- Lid over the plugs and cable loop at the wrist end of a robot's forearm.
- Seat: a flat egg shape, formed by an arc of radius 70 about the datum and one of radius 41 about x = −150, joined by tangents. The opening's edge lies 13 inside that outline.
- Eight M4 threads at (55.6, ±29.6), (0, ±63), (−83, ±48) and (−169.5, ±27.9).
- Rubber gasket, squeezed to 0.85.
- The cable loop rises up to 17 above the seat, on the centre line near x = −30, and must not be pinched.
- Hosed down, IP67; people work alongside.
- Made 600 times a year, with no large steel dies.

The cable loop stands higher than the seat, so a flat plate won't do. The cover is a dome 23 high with a 4 mm wall, which leaves 19 inside plus the gasket, against the 17 needed.

An egg can't be turned, and milling it from solid would cut away the whole hollow. I cast it in A356 over a sand core and mill only the sealing face and the screw seats. The hollow's sides lean 4° so that the core's pattern draws.

The sealing face is 15 wide, 2 more than the seat. That keeps about 4.6 mm of metal between the screw recesses and the hollow.

Each screw clamps 5 mm of metal, with its head sunk in the dome. The four at the wide end share two curved slots; the other four have round counterbores. The upright outer walls of these recesses meet the dome's slope at about 35°. Left sharp, such an edge could cut people who brush against it, so the rims are rounded to a radius of 0.5.

CAD program (FreeCAD, mm):

```python
"""Forearm cover."""

import math
import FreeCAD as App
import Part
from FreeCAD import Vector

CLEARANCE = {3: 3.4, 4: 4.5, 5: 5.5, 6: 6.6, 8: 9, 16: 18, 20: 24}
HEAD = {3: 5.5, 4: 7, 5: 8.5, 6: 10, 8: 13, 16: 24}  # ISO 4762
DRAFT = 2
EGG_LENGTH = 150
EGG_HEAD = 70
EGG_TAIL = 41
EGG_SCREW_INSET = 7
EGG_HEAD_SCREWS = (28, 90)  # a recess runs from the one to the other
EGG_CROWN, EGG_WALL, EGG_SCREW_SEAT = [(0, 0), (2, 8), (9, 16), (20, 21), (34, 23)], 4, 5  # inset and height of the forearm cover's dome
EGG_LAND = 15  # the cover's sealing face, wide enough to leave a full wall between the screws' recesses and the cored hollow
EGG_RECESS_ROUND = 0.5  # on the recesses' rims, which would otherwise be sharp to the touch
Z = Vector(0, 0, 1)


def polar(r, angle):
    return r * math.cos(math.radians(angle)), r * math.sin(math.radians(angle))


def pair(x, y):
    return [(x, y), (x, -y)]


def holes(part, spots, d, top, depth):
    """The part with holes in it, down from the height top."""
    return part.cut([Part.makeCylinder(d / 2, depth, Vector(x, y, top - depth)) for x, y in spots])


def egg(inset, z=0):
    """The outline of the forearm's cover, inset from its rim."""
    lean = 90 + math.degrees(math.asin((EGG_HEAD - EGG_TAIL) / EGG_LENGTH))

    def head(angle):
        return Vector(*polar(EGG_HEAD - inset, angle), z)

    def tail(angle):
        return Vector(*polar(EGG_TAIL - inset, angle), z) - Vector(EGG_LENGTH, 0, 0)

    return Part.Wire([
        Part.Arc(head(-lean), head(0), head(lean)).toShape(),
        Part.LineSegment(head(lean), tail(lean)).toShape(),
        Part.Arc(tail(lean), tail(180), tail(-lean)).toShape(),
        Part.LineSegment(tail(-lean), head(-lean)).toShape(),
    ])


def egg_screws():
    head, tail = EGG_HEAD - EGG_SCREW_INSET, EGG_TAIL - EGG_SCREW_INSET
    x, y = polar(tail, 125)
    return [*(spot for angle in EGG_HEAD_SCREWS for spot in pair(*polar(head, angle))), *pair(-EGG_LENGTH / 2 - 8, (head + tail) / 2 - 0.5), *pair(x - EGG_LENGTH, y)]


def screw_recesses(r, arcs, width, z, height):
    """Curved slots, each of which takes the heads of two of a cover's screws."""
    def at(radius, angle):
        return Vector(*polar(radius, angle), z)

    inner, outer = r - width / 2, r + width / 2
    slots = []
    for start, end in arcs:
        middle = (start + end) / 2
        start_tip = at(r, start) + Vector(*polar(width / 2, start - 90), 0)
        end_tip = at(r, end) + Vector(*polar(width / 2, end + 90), 0)
        outline = Part.Wire([
            Part.Arc(at(outer, start), at(outer, middle), at(outer, end)).toShape(),
            Part.Arc(at(outer, end), end_tip, at(inner, end)).toShape(),
            Part.Arc(at(inner, end), at(inner, middle), at(inner, start)).toShape(),
            Part.Arc(at(inner, start), start_tip, at(outer, start)).toShape(),
        ])
        slots.append(Part.Face(outline).extrude(Z * height))
    return slots


EGG_RECESSES = EGG_HEAD - EGG_SCREW_INSET, [EGG_HEAD_SCREWS, [360 - angle for angle in reversed(EGG_HEAD_SCREWS)]], HEAD[4] + 0.5


def egg_dome(wall=0):
    crown = EGG_CROWN[-1][1]
    return Part.makeLoft([egg(inset + wall, z * (crown - wall) / crown) for inset, z in EGG_CROWN], True, False, False, 8)


def egg_hollow():
    height = 30
    narrowing = height * math.tan(math.radians(2 * DRAFT))
    core = Part.makeLoft([egg(EGG_LAND), egg(EGG_LAND + narrowing, height)], True, True)
    return egg_dome(EGG_WALL).common(core)


def recess_rims(part):
    """The edges where the screws' recesses open through the dome."""
    return [edge for face in part.Faces if isinstance(face.Surface, Part.Cylinder) for edge in face.Edges if edge.BoundBox.ZMin > EGG_SCREW_SEAT + 1]


cover = egg_dome().cut(egg_hollow())
cover = holes(cover, egg_screws(), CLEARANCE[4], 30, 30)
cover = holes(cover, egg_screws()[4:], HEAD[4] + 0.5, 30, 30 - EGG_SCREW_SEAT)
cover = cover.cut(screw_recesses(*EGG_RECESSES, EGG_SCREW_SEAT, 30))
cover = cover.makeFillet(EGG_RECESS_ROUND, recess_rims(cover))

result = cover
Part.show(result)
```
